One half of a drone's V-tail, to starboard, which comes off for transport. Datum in mm: x aft from the nose, y along the panel from the fuselage's axis, z square to it.

- Root face at y 60, x 893 to 1069, 19.7 thick. Two carbon rods bonded into the panel plug into the fuselage: 8 across at x 940, out to y 262; 6 across at x 1004, out to y 128.
- An M3 thread in the fuselage at x 940, y 52, z -11 opens downward and must lock the panel.
- A 5 mm hole in the fuselage at x 925, z 4 must keep a panel off the wrong side.
- Plug 10 × 5 at x 976.
- Control surface: y 72 to 332, hinge at x 1025, swing 25 degrees each way, on a 3 mm rod.
- Servo 30 × 30 × 10, output at x 989, y 186; its 53 × 53 hatch is underneath.
- Air load 22 N.
- 60 a year.

The 8 mm rod does the bending work: 22 N acting about 160 mm out makes 3.5 N m at the root. So the panel can be a light shell of sintered PA12, with a 0.8 mm skin and five 1.3 mm ribs, and no tooling for 60 a year.

The section is a symmetrical NACA 0011, since the tail must push both ways. It runs from y 60 to a rounded tip at y 396.

A tab 2.5 mm thick reaches inboard under the fuselage's stub, where one M3 screw stops the panel from sliding off its rods. A 4 mm peg stands above the chord line. On the wrong side it would meet solid wall, so a swapped panel can't seat.

The control surface swings in a cove with 0.6 mm of gap and runs in three bushes. Its rod goes in from the root, where the fuselage then shuts it in. The plug has 1 mm of room all round, so it can find its own place.

The model, in CadQuery:

```python
"""Right tail panel."""

import math
import cadquery as cq

FIT = 0.3  # play of what slides or is bonded into a sintered seat
TRAILING_EDGE = 1
THIN_SKIN = 0.8
RIB = 1.3
END_RIB = 2.4
PLUG_L = 10
TAIL_ROOT, TAIL_TIP, TAIL_ROUND = 60, 396, 322  # along the panel; where the tip's rounding begins
TAIL_LE, TAIL_TE, TAIL_SWEEP, TAIL_RAKE, TAIL_THICKNESS = 893, 1069, 0.15, 58, 0.11
RUDDER_Y = (72, 332)
RUDDER_X = 1025
TAIL_RODS = ((940, 8, 262), (1004, 6, 128))
TAIL_RIB_Y = (124, 216, 266, 308, 350)
TAIL_TAB_Y, TAIL_TAB_Z, TAIL_TAB_T = 52, -11, 2.5  # the tab under the root, and its screw
TAIL_PLUG, TAIL_PLUG_X, TAIL_PLUG_ROOM = (10, 5), 976, 1  # the plug hangs on the servo's lead, clear of the panel
TAIL_PEG = (925, 4, 4, 8)  # x, z, diameter, length: above the chord, it keeps a panel off the wrong side
HINGE_D, HINGE_SEAT, FLAP_GAP, FLAP_END_GAP = 3, 9, 0.6, 1
KNUCKLE_D = 7
KNUCKLE_W = 4
HINGE_BUSH = (4.5, HINGE_D + 0.04, 3)
SERVO = (30, 30, 10)
SERVO_LUGS = (-26.5, 11.5)
SERVO_AHEAD = 36
RUDDER_SERVO = (RUDDER_X - SERVO_AHEAD, 186, 0)
COVER_X, COVER_Y, COVER_SEAT = (-33, 20), (-33, 20), -4


def crowded(count):
    """Shares from 0 to 1 that stand closer at both ends, which keeps a loft fair there."""
    return [(k / count + math.sin(math.pi * k / count / 2) ** 2) / 2 for k in range(count + 1)]


def foil_point(shape, share, side, inset=0.0):
    """x and z on a NACA four-digit section, at a share of its chord, above (1) or below (-1), so far under the skin."""
    le, chord, z, camber, thickness = shape

    def at(root):
        s = root * root
        mean = camber * (1 - ((s - 0.4) / (0.4 if s < 0.4 else 0.6)) ** 2)
        half = 5 * thickness * (0.2969 * abs(root) - 0.126 * s - 0.3516 * s**2 + 0.2843 * s**3 - 0.1036 * s**4)
        return le + s * chord, z + chord * mean + math.copysign(chord * half + s * TRAILING_EDGE / 2, root)

    root = side * math.sqrt(share)
    (x, z0), (xa, za), (xb, zb) = at(root), at(root - 1e-4), at(root + 1e-4)
    step = math.hypot(xb - xa, zb - za)
    return x + inset * (zb - za) / step, z0 - inset * (xb - xa) / step


def foil(y, shape, inset=0.0, last=1.0):
    """A closed aerofoil across y; last cuts it off at that share of the chord."""
    sides = [[cq.Vector(x, y, z) for x, z in (foil_point(shape, last * (k / 10) ** 2, side, inset) for k in range(11))] for side in (1, -1)]
    nose = (sides[0][1] - sides[1][1]) * 0.5
    curves = [
        cq.Edge.makeSpline(p, [nose * side, (p[-1] * 3 - p[-2] * 4 + p[-3]) * 0.5], parameters=list(range(11)), scale=False)
        for p, side in zip(sides, (1, -1))
    ]
    return cq.Wire.assembleEdges([*curves, cq.Edge.makeLine(sides[0][-1], sides[1][-1])])


def flap_nose(shape, hinge):
    """Half the section's thickness at the hinge."""
    share = (hinge - shape[0]) / shape[1]
    return (foil_point(shape, share, 1)[1] - foil_point(shape, share, -1)[1]) / 2


def tail_shape(y):
    """Leading edge, chord, height, camber and thickness of the tail at y."""
    t = max(y - TAIL_ROUND, 0) / (TAIL_TIP + 0.5 - TAIL_ROUND)
    rake = 1 - math.sqrt(1 - t * t)
    le = TAIL_LE + TAIL_SWEEP * (y - TAIL_ROOT) + TAIL_RAKE * rake
    return le, TAIL_TE - le, 0, 0, TAIL_THICKNESS * (1 - 0.55 * rake)


def panel(y0, y1, inset=0.0, last=1.0):
    """A length of tail as a solid, through close sections round the tip."""
    start, end = TAIL_ROUND, TAIL_TIP
    count, turn = round((start - y0) / 22), math.asin((y1 - start) / (end + 0.5 - start))
    stations = [y0 + (start - y0) * share for share in crowded(count)] + [start + (end + 0.5 - start) * math.sin(turn * k / 9) for k in range(1, 10)]
    return cq.Workplane(obj=cq.Solid.makeLoft([foil(y, tail_shape(y), inset, last) for y in stations]))


def across(x, y, z):
    """A workplane across the span: it sketches x and z, and faces the root."""
    return cq.Workplane("XZ", origin=(x, y, z))


def cove(shape, hinge, z, y0, y1):
    """The room that a control surface swings in; a knuckle stands in its middle."""
    sections = []
    for y in (y0 - FLAP_END_GAP, y1 + FLAP_END_GAP):
        r = flap_nose(shape(y), hinge)
        front = -0.7 * r
        half = math.sqrt((r + FLAP_GAP) ** 2 - front**2)
        sections.append(
            across(hinge, y, z)
            .moveTo(front, half)
            .threePointArc((-r - FLAP_GAP, 0), (front, -half))
            .lineTo(front, -20)
            .lineTo(front + 90, -20)
            .lineTo(front + 90, 20)
            .lineTo(front, 20)
            .close()
            .val()
        )
    knuckle = across(hinge - 10, (y0 + y1) / 2, z).slot2D(20 + KNUCKLE_D, KNUCKLE_D).extrude(KNUCKLE_W / 2, both=True)
    return cq.Workplane(obj=cq.Solid.makeLoft(sections, True)).cut(knuckle)


def servo_posts(servo, d, height):
    """Round posts that stand under the servo's lugs."""
    return (
        cq.Workplane("XY", origin=(servo[0], servo[1] - SERVO[1] / 2, servo[2] + 1))
        .pushPoints([(x, 0) for x in SERVO_LUGS])
        .circle(d / 2)
        .extrude(height)
    )


def control_fittings(hinge, z, span, servo):
    """What a panel keeps solid round its control surface: the cove's wall, the hinge rod's seats, the servo's bosses and the land behind its cover."""
    middle, length = sum(span) / 2, span[1] - span[0]
    wall = cq.Workplane("XY", origin=(hinge - 9.6, middle, z)).box(90, length + 2 * FLAP_END_GAP + 3, 50, centered=(False, True, True))
    seats = across(hinge, middle, z).cylinder(length + 2 * HINGE_SEAT + 3, KNUCKLE_D / 2)
    land = (
        cq.Workplane("XY", origin=(servo[0] + COVER_X[1] - 1, servo[1] + sum(COVER_Y) / 2, servo[2] + COVER_SEAT - 10))
        .box(SERVO_AHEAD - COVER_X[1], COVER_Y[1] - COVER_Y[0] + 8, 10, centered=(False, True, False))
    )
    return wall.union(seats).union(servo_posts(servo, 6.6, 20)).union(land)


def cover_zone(servo):
    """All that lies under a servo cover's outline."""
    return (
        cq.Workplane("XY", origin=(servo[0] + sum(COVER_X) / 2, servo[1] + sum(COVER_Y) / 2, servo[2] - 1))
        .rect(COVER_X[1] - COVER_X[0], COVER_Y[1] - COVER_Y[0])
        .extrude(-30)
        .edges("|Z")
        .fillet(3)
    )


def bush_seats(span):
    """y of the mouth of each hinge bush's seat, and the way that it runs in."""
    return [(span[0] - FLAP_END_GAP, -1), ((sum(span) + KNUCKLE_W) / 2, -1), (span[1] + FLAP_END_GAP, 1)]


def control_openings(shape, hinge, z, span, servo):
    openings = cove(shape, hinge, z, *span).union(cover_zone(servo))
    openings = openings.union(across(hinge, sum(span) / 2, z).cylinder(span[1] - span[0] + 2 * HINGE_SEAT, (HINGE_D + FIT) / 2))
    for y, way in bush_seats(span):
        openings = openings.union(across(hinge, y, z).circle(HINGE_BUSH[0] / 2 + 0.1).extrude(-way * HINGE_BUSH[2]))
    return openings.union(servo_posts(servo, 3, 4))  # for M2 inserts


RUDDER = (RUDDER_X, 0, RUDDER_Y, RUDDER_SERVO)


def make_right_tail_panel():
    fittings = control_fittings(*RUDDER)
    for y in TAIL_RIB_Y:
        fittings = fittings.union(
            across(TAIL_PLUG_X, y, 0)
            .rect(220, 40)
            .slot2D(34, 7)
            .moveTo(tail_shape(y)[0] + 11 - TAIL_PLUG_X, 0)
            .circle(2.6)  # way for the powder
            .extrude(RIB / 2, both=True)
        )
    for x, d, end in TAIL_RODS:
        fittings = fittings.union(across(x, (TAIL_ROOT + end) / 2, 0).cylinder(end - TAIL_ROOT + 3, d / 2 + 1.1))

    room = panel(TAIL_ROOT + END_RIB, TAIL_TIP - 12, THIN_SKIN, 0.9).cut(fittings)

    # tab that is screwed to the fuselage
    tab = (
        cq.Workplane("XY", origin=(TAIL_RODS[0][0], TAIL_TAB_Y + 14, TAIL_TAB_Z))
        .slot2D(38, 10, 90)
        .moveTo(0, -14)
        .circle(1.7)
        .extrude(-TAIL_TAB_T)
    )
    tab_foot = cq.Workplane("XY", origin=(TAIL_RODS[0][0], TAIL_ROOT + 13, TAIL_TAB_Z)).slot2D(24, 10, 90).extrude(3)
    peg = across(TAIL_PEG[0], TAIL_ROOT, TAIL_PEG[1]).circle(TAIL_PEG[2] / 2).extrude(TAIL_PEG[3], taper=3)

    tail = panel(TAIL_ROOT, TAIL_TIP).union(tab).union(tab_foot).union(peg)
    tail = tail.cut(room).cut(control_openings(tail_shape, *RUDDER))
    for x, d, end in TAIL_RODS:
        tail = tail.cut(across(x, (TAIL_ROOT + end) / 2 - 1, 0).cylinder(end - TAIL_ROOT + 2, (d + FIT) / 2))

    tail = tail.cut(across(RUDDER_X, TAIL_ROOT, 0).cylinder(10, (HINGE_D + FIT) / 2))  # the hinge rod goes in from the root
    tail = tail.cut(
        cq.Workplane("XY", origin=(TAIL_PLUG_X, TAIL_ROOT, 0))
        .box(TAIL_PLUG[0] + 2 * TAIL_PLUG_ROOM, 2 * PLUG_L, TAIL_PLUG[1] + 2 * TAIL_PLUG_ROOM)
    )
    for x, r in ((TAIL_LE + 22, 3.5), (TAIL_PLUG_X - 20, 3.5), (TAIL_RODS[1][0] + 8, 2.6)):
        tail = tail.cut(across(x, TAIL_ROOT, 0).cylinder(8, r))  # ways out for the powder
    return tail


result = make_right_tail_panel()
```
